- Centre body of an RC servo, carrying motor, gears and angle sensor; 50,000 a year.
- Datum: centre of the servo's base, z up, output toward +y; mm.
- Covers: outline 40.9×20.2, joints at z 5.4 and 27.1; four 2 mm screws pass at x ±7.9, y ±18.25.
- Motor: 17×20, y −9.1, top face z 22.75, boss 4.5, M1.6 screws at x ±5.6; pinion 3.5 across, up to z 26.55.
- Centre pin's bush: 6.5×1.5, y −0.55, top z 25.1, 185 N.
- Second pin: 1.49, y −9.55; its gear rests at z 30.1, with an 8 mm hollow below.
- First wheel: 14.8 across, y −0.55, z 25.2 to 26.2, dropped in from above.
- Output bearing: bore 6, y 10.45, z 26.6 to 30.1, 354 N.
- Output wheel round it: 17.3 across, underside z 28.2; its hub, 14.8 across, reaches down to z 26.6.
- Sensor below it: 11 square, 5 high, shaft 2.5 upward; strap screws 1.4 at x ±7.1.
- Board top: z 2.75. Lead's strain relief: rubber neck 6.2×3.8, squeezed to 3.4 by the case to grip the lead, z 4.7, +y wall; inside the wall a flange stands out 0.8 all round.
- Dust; motor can up to 90 °C.

Everything hangs on or stands on one level, so the part is a box with a deck across it. Glass-filled nylon, injection moulded, gives the many seats in one shot and stays stiff beside a hot motor.

The deck is 2.2 mm thick and the walls below it 1.25 mm, drafted 0.5°. The motor hangs from the deck, centred in a 4.53 mm hole.

The second pin stands nearly above the motor shaft. A bridge 7.4 mm across carries it over the pinion. It fits inside the gear's 8 mm hollow, and one side is cut away so that the first wheel drops straight past.

The output bearing sits on a 5.98 mm post, bored for the sensor's shaft. Just under the bearing, 354 N × 1.75 mm gives about 31 MPa. Below that the post is thicker, and ribs brace it to three walls.

Eight crush ribs grip the sensor, and two bosses take its strap. Lips at both joints locate the covers and hinder dust. Two ribs come down on the board.

CAD program (CadQuery, mm):

```python
"""Middle case."""

import cadquery as cq
from math import radians, tan

LENGTH, WIDTH, CORNER_R = 40.9, 20.2, 1.4
LOWER_SEAM = 5.4
UPPER_SEAM = 27.1
DRAFT = 0.5
SEAM_BREAK = 0.2
EDGE_R = 0.3
INSIDE_R = 0.4
WALL = 1.25
LIP_H, LOWER_LIP_H, LIP_PLAY, SKIRT, TOP_SKIRT, DECK_WALL = 0.8, 0.6, 0.05, 0.6, 0.85, 1.75  # locating lips at both seams
SCREW_INSET, POST_R = 2.2, 2.15  # corner screws and their posts
SCREW_X, SCREW_Y = WIDTH / 2 - SCREW_INSET, LENGTH / 2 - SCREW_INSET
SCREW_HOLE = 2.2
LEAD_IN = 0.3
MOTOR_PINION, FIRST_WHEEL = (0.3, 9, 0.35, 0.01), (0.3, 48, -0.35, 0.06)
FIRST_PINION, SECOND_WHEEL = (0.3, 12, 0.3, 0.015), (0.3, 48, -0.3, 0.05)
SECOND_PINION, THIRD_WHEEL = (0.3, 12, 0.3, 0.015), (0.3, 48, -0.3, 0.015)
THIRD_PINION, OUTPUT_WHEEL = (0.4, 13, 0.4, 0.015), (0.4, 42, -0.4, 0.02)
STAGES = [(OUTPUT_WHEEL, THIRD_PINION), (THIRD_WHEEL, SECOND_PINION), (SECOND_WHEEL, FIRST_PINION), (FIRST_WHEEL, MOTOR_PINION)]
CENTRES = [wheel[0] * (wheel[1] + pinion[1]) / 2 for wheel, pinion in STAGES]
OUTPUT_Y = LENGTH / 2 - 10
CENTRE_Y = OUTPUT_Y - CENTRES[0]
SECOND_Y = CENTRE_Y - CENTRES[1]
MOTOR_Y = CENTRE_Y - CENTRES[3]
END_PLAY = 0.2
GEAR_ROOM = 0.25
BREAK = 0.1
PRESS = 0.02
FINE_PRESS = 0.01
WHEEL_GAP = 2 * END_PLAY  # between wheels that overlap: half of it is left when one floats up
FIRST_Z = 25.2
FIRST_FACE = 1.0
SECOND_FACE = 1.2
SECOND_Z = FIRST_Z + FIRST_FACE + WHEEL_GAP
OUTPUT_Z = SECOND_Z + SECOND_FACE + WHEEL_GAP
SECOND_SEAT = 1.5
PIN_SNUG = 0.01
SECOND_PIN_D = SECOND_SEAT - PIN_SNUG
HUB_ROOM_H = 3.6
THRUST = 0.1  # a pinion's end stands proud of its wheel
FIRST_PINION_Z = FIRST_Z - THRUST
SECOND_PINION_Z = SECOND_Z + HUB_ROOM_H - THRUST
BUSH_D = 6.5
BUSH_L = 1.5
BUSH_PRESS = 0.05
LOWER_BUSH_Z = FIRST_PINION_Z - BUSH_L
LOWER_BEARING = (6, 13, 3.5, 0.9)
LOWER_BEARING_Z = SECOND_Z
RING_RELIEF = 0.2
CRUSH = 0.05
CRUSH_R = 0.3
COUPLING_Z = LOWER_BEARING_Z + LOWER_BEARING[2] + RING_RELIEF
DECK_Z, DECK_T, RIB = FIRST_Z - GEAR_ROOM, 2.2, 1.0
UNDER_DECK = DECK_Z - DECK_T
BRIDGE_R, BRIDGE_ROOM_D, BRIDGE_UNDER, BRIDGE_T, BRIDGE_BOSS_D, SECOND_PIN_Z = 3.7, 4.53, 26.8, 1.2, 3.6, 27.7
PARTITION_H, POCKET_H, BOARD_STOP_Y, BOARD_STOP_W = 12, 3, 13.8, 1.2
BRACE_W, BRACE_Z, SPOT_D, SPOT_FACE = 2.0, LOWER_BEARING_Z - WHEEL_GAP, 3.6, 0.8
MOTOR_D = 17
MOTOR_L = 20
MOTOR_ROOM = 0.15
MOTOR_SCREW_X = 5.6
MOTOR_SCREW_HOLE = 1.8
POT_W = 11
POT_H = 5
POT_SHAFT_HOLE = 2.9
POT_PLAY = 0.1
POT_RIB_PITCH = 7
POT_SCREW_X = 7.1
POT_PILOT_D = 1.15
POT_PILOT_L = 4.2
POT_BOSS_W = 3.0
POT_BOSS_H = POT_H - CRUSH
BOARD_TOP = UNDER_DECK - MOTOR_L
LEAD_Z = 4.7
NECK_W = 6.2
NECK_H = 3.4
NECK_R = 0.6
FLANGE = 0.8
SCREW_PLACES = [(sx * SCREW_X, sy * SCREW_Y) for sy in (-1, 1) for sx in (-1, 1)]


def tip_radius(gear):
    module, teeth, shift, _ = gear
    return module * (teeth / 2 + 1 + shift)


def level(z, y=0):
    return cq.Workplane("XY", origin=(0, y, z))


def turned(profile):
    """A half section (radius, height), revolved about Z."""
    return cq.Workplane("XZ").polyline(profile).close().revolve(360, (0, 0), (0, 1))


def room_plan(inset, posts):
    """The outline of a room inside the case, between the corner posts."""
    at_posts = cq.selectors.BoxSelector((-SCREW_X, -SCREW_Y, -1), (SCREW_X, SCREW_Y, 1))
    return (
        cq.Sketch()
        .rect(WIDTH - 2 * inset, 2 * (SCREW_Y - posts))
        .rect(2 * (SCREW_X - posts), LENGTH - 2 * inset)
        .clean()
        .vertices(-at_posts)
        .fillet(INSIDE_R)
        .reset()
        .vertices(at_posts)
        .fillet(posts)
        .reset()
    )


def lip(z, height, outer, inner):
    """A locating lip along the four walls, between the corner posts."""
    thickness = inner - outer - LIP_PLAY
    middle = (inner + outer + LIP_PLAY) / 2
    post = POST_R + INSIDE_R / 2
    return (
        level(z)
        .pushPoints([(side * (WIDTH / 2 - middle), 0) for side in (-1, 1)])
        .rect(thickness, 2 * (SCREW_Y - post))
        .pushPoints([(0, side * (LENGTH / 2 - middle)) for side in (-1, 1)])
        .rect(2 * (SCREW_X - post), thickness)
        .extrude(height)
    )


def blind_hole(diameter, depth):
    """A flat-bottomed hole with a lead-in, going down from z = 0."""
    r = diameter / 2
    return turned([(0, 0), (0, -depth), (r, -depth), (r, -LEAD_IN), (r + LEAD_IN * tan(radians(30)), 0)])


first_room, journal, boss_top = tip_radius(FIRST_WHEEL) + GEAR_ROOM, (LOWER_BEARING[0] - PRESS) / 2, LOWER_BEARING_Z + LOWER_BEARING[2]
hanging, pocket = cq.Plane((0, 0, UNDER_DECK), (1, 0, 0), (0, 0, -1)), POT_W + 2 * POT_PLAY

# partition beside the motor, under the centre pin
partition = (
    cq.Workplane(hanging)
    .center(0, -(MOTOR_Y + MOTOR_D / 2 + MOTOR_ROOM + WALL / 2))
    .rect(WIDTH, WALL)
    .extrude(PARTITION_H, taper=DRAFT)
)

# pocket for the potentiometer
pot_pocket = (
    cq.Workplane(hanging)
    .center(0, -OUTPUT_Y)
    .rect(pocket + 2 * RIB, pocket + 2 * RIB)
    .extrude(POCKET_H)
    .edges("|Z")
    .fillet(RIB)
    .cut(cq.Workplane(hanging).center(0, -OUTPUT_Y).rect(pocket, pocket).extrude(POCKET_H))
)

# it grips the body by eight ribs
rib_out, rib_along = POT_W / 2 + CRUSH_R - CRUSH, POT_RIB_PITCH / 2
rib_places = [(sx * x, sy * y) for x, y in ((rib_out, rib_along), (rib_along, rib_out)) for sx in (-1, 1) for sy in (-1, 1)]
crush_ribs = (
    cq.Workplane(hanging)
    .center(0, -OUTPUT_Y)
    .pushPoints(rib_places)
    .circle(CRUSH_R)
    .extrude(POCKET_H - LEAD_IN)
    .faces("<Z")
    .edges()
    .chamfer(2 * BREAK)
)

# bosses for the strap's screws
pot_bosses = (
    cq.Workplane(hanging)
    .center(0, -OUTPUT_Y)
    .pushPoints([(side * (WIDTH + pocket) / 4, 0) for side in (-1, 1)])
    .rect((WIDTH - pocket) / 2, POT_BOSS_W)
    .extrude(POT_BOSS_H, taper=DRAFT)
)

# for motor, potentiometer and board; narrowing by its draft from its open rim
room = (
    level(LOWER_SEAM)
    .placeSketch(room_plan(WALL, POST_R))
    .extrude(UNDER_DECK - LOWER_SEAM, taper=DRAFT)
    .faces(">Z")
    .edges()
    .fillet(EDGE_R)
    .cut(partition)
    .cut(pot_pocket)
    .cut(crush_ribs)
    .cut(pot_bosses)
)

# carries the second pin over the motor pinion; the first wheel drops straight past its open side
bridge = (
    level(DECK_Z, SECOND_Y)
    .circle(BRIDGE_R)
    .extrude(BRIDGE_UNDER + BRIDGE_T - DECK_Z)
    .union(level(BRIDGE_UNDER + BRIDGE_T, SECOND_Y).circle(BRIDGE_BOSS_D / 2).extrude(SECOND_PINION_Z - BRIDGE_UNDER - BRIDGE_T))
    .cut(level(DECK_Z, CENTRE_Y).circle(first_room).extrude(SECOND_PINION_Z - DECK_Z, taper=-DRAFT))
)

# carries the lower bearing, with a shoulder for its inner ring, which is relieved for the first wheel
shoulder = LOWER_BEARING[0] / 2 + LOWER_BEARING[3] - BREAK
boss = (
    turned([(0, DECK_Z), (shoulder, DECK_Z), (shoulder, LOWER_BEARING_Z), (journal, LOWER_BEARING_Z), (journal, boss_top - LEAD_IN), (journal - LEAD_IN, boss_top), (0, boss_top)])
    # ribs brace it to three walls
    .union(level(DECK_Z).box(WIDTH - 2 * DECK_WALL, BRACE_W, BRACE_Z - DECK_Z, centered=(True, True, False)))
    .union(level(DECK_Z).box(WALL, LENGTH / 2 - DECK_WALL - OUTPUT_Y, BRACE_Z - DECK_Z, centered=(True, False, False)))
    .cut(level(DECK_Z, -CENTRES[0]).circle(first_room).extrude(boss_top - DECK_Z))
    .translate((0, OUTPUT_Y, 0))
)

case = (
    level(LOWER_SEAM)
    .placeSketch(cq.Sketch().rect(WIDTH, LENGTH).vertices().fillet(CORNER_R).reset())
    .extrude(UPPER_SEAM - LOWER_SEAM, taper=DRAFT)
    .faces("<Z or >Z")
    .edges()
    .chamfer(SEAM_BREAK)
    .cut(room)
    .union(lip(LOWER_SEAM, -LOWER_LIP_H, SKIRT, WALL))
    .union(lip(UPPER_SEAM, LIP_H, TOP_SKIRT, DECK_WALL))
)

# the gear deck lies sunk
case = case.cut(level(DECK_Z).placeSketch(room_plan(DECK_WALL, POST_R + LIP_PLAY)).extrude(UPPER_SEAM - DECK_Z))

# two ribs come down on the board
board_stops = (
    cq.Workplane(hanging)
    .pushPoints([(side * (WIDTH / 2 - WALL - RIB / 2 + BREAK), -BOARD_STOP_Y) for side in (-1, 1)])
    .rect(RIB * 3 / 2, BOARD_STOP_W)
    .extrude(UNDER_DECK - BOARD_TOP, taper=DRAFT)
)
case = case.union(board_stops).cut(lip(BOARD_TOP, LOWER_SEAM - LOWER_LIP_H - BOARD_TOP, 0, WALL + LIP_PLAY))

# the lip is lowered under the output wheel
case = case.cut(level(OUTPUT_Z - WHEEL_GAP, OUTPUT_Y).circle(tip_radius(OUTPUT_WHEEL) + GEAR_ROOM).extrude(LIP_H))

case = case.union(bridge).union(boss)

# way for the potentiometer's shaft
shaft_way = COUPLING_Z - UNDER_DECK
case = case.cut(level(UNDER_DECK, OUTPUT_Y).circle(POT_SHAFT_HOLE / 2 + shaft_way * tan(radians(DRAFT))).extrude(shaft_way, taper=DRAFT))

# centres the motor's boss, and houses its pinion
motor_screws = [(side * MOTOR_SCREW_X, 0) for side in (-1, 1)]
case = case.cut(level(UNDER_DECK, MOTOR_Y).circle(BRIDGE_ROOM_D / 2).extrude(BRIDGE_UNDER - UNDER_DECK))
case = case.cut(level(UNDER_DECK, MOTOR_Y).pushPoints(motor_screws).circle(MOTOR_SCREW_HOLE / 2).extrude(DECK_T))

# seats for the motor screws' heads
case = case.cut(level(DECK_Z, MOTOR_Y).pushPoints(motor_screws).circle(SPOT_D / 2).extrude(-SPOT_FACE))

case = case.cut(blind_hole(BUSH_D - BUSH_PRESS, DECK_Z - LOWER_BUSH_Z).translate((0, CENTRE_Y, DECK_Z)))
case = case.cut(blind_hole(SECOND_PIN_D - FINE_PRESS, SECOND_PINION_Z - SECOND_PIN_Z).translate((0, SECOND_Y, SECOND_PINION_Z)))
pilot = blind_hole(POT_PILOT_D, POT_PILOT_L).rotate((0, 0, 0), (1, 0, 0), 180)
for side in (-1, 1):
    case = case.cut(pilot.translate((side * POT_SCREW_X, OUTPUT_Y, UNDER_DECK - POT_BOSS_H)))

# screw ways, drafted from below
high = UPPER_SEAM - LOWER_SEAM
case = case.cut(level(LOWER_SEAM).pushPoints(SCREW_PLACES).circle(SCREW_HOLE / 2 + high * tan(radians(DRAFT))).extrude(high, taper=DRAFT))

# the notch for the strain relief, on the inside of the end wall
case = case.cut(level(LEAD_Z, LENGTH / 2 - WALL / 2).box(NECK_W, 3 * WALL, NECK_H).edges("|Y").fillet(NECK_R))

# the lip stops short of the strain relief
case = case.cut(level(LOWER_SEAM - LOWER_LIP_H, LENGTH / 2 - WALL).box(NECK_W + 2 * FLANGE, 2 * WALL, LOWER_LIP_H, centered=(True, True, False)))

result = case
```
